Pushing the forehead button of a light desk robot tends to roll it backwards, so a stack of four equal weights sits low at the front of its body. Together they must weigh at least 55 g, with their centre 30 mm or more ahead of the body's upright axis. The room is bounded by a round wall of radius 41.7 mm about that axis and by a circuit board whose front edge lies 26 mm ahead of it; the stack may be up to 13 mm high. Two 2.6 mm screws, 12 mm to each side and 32.7 mm ahead of the axis, hold it to posts and must keep it there in a 750 mm fall. That makes 80,000 pieces a year for a dry indoor product.

Weight in a small, thin-ended space calls for steel, and four equal pieces call for sheet. I use 3 mm DC01, blanked and pierced in one press stroke, then tumbled and zinc plated against rust.

The outline is the room itself with some air: an arc of radius 41.2 mm, closed by a straight edge 26.5 mm ahead of the axis. That leaves 0.5 mm both to the board and to the wall. The face is 626 mm², so a plate weighs 626 × 3 × 0.00785 = 14.7 g and four weigh 59 g, with their centre about 32 mm forward. The stack is 12 mm high.

The two 3 mm holes clear the screws and keep more than 4.5 mm of metal to either edge, well over the sheet's thickness. The sharp corners are rounded to 1.5 mm. The plate is symmetrical, so it can go in either face up.

CAD program (build123d, mm):

```python
"""Ballast plate."""

from build123d import *

LARGE = dict(d=2.6, length=8, head=4.9, high=2.1, pilot=2.1, clear=3, boss=2.7)
BALLAST_R = 41.2
BALLAST_Y = -26.5
BALLAST_T = 3
BALLAST_SCREW_X, BALLAST_SCREW_Y = 12, -32.7
FAR = 70  # a cut that runs right through
BALLAST_SCREWS = [(side * BALLAST_SCREW_X, BALLAST_SCREW_Y) for side in (-1, 1)]

with BuildPart() as ballast:
    with BuildSketch() as outline:
        Circle(BALLAST_R)
        with Locations((0, BALLAST_Y)):
            Rectangle(2 * FAR, FAR, align=(Align.CENTER, Align.MIN), mode=Mode.SUBTRACT)
        fillet(outline.vertices(), BALLAST_T / 2)
        with Locations(*BALLAST_SCREWS):
            Circle(LARGE["clear"] / 2, mode=Mode.SUBTRACT)
    extrude(amount=BALLAST_T)

result = ballast.part
```
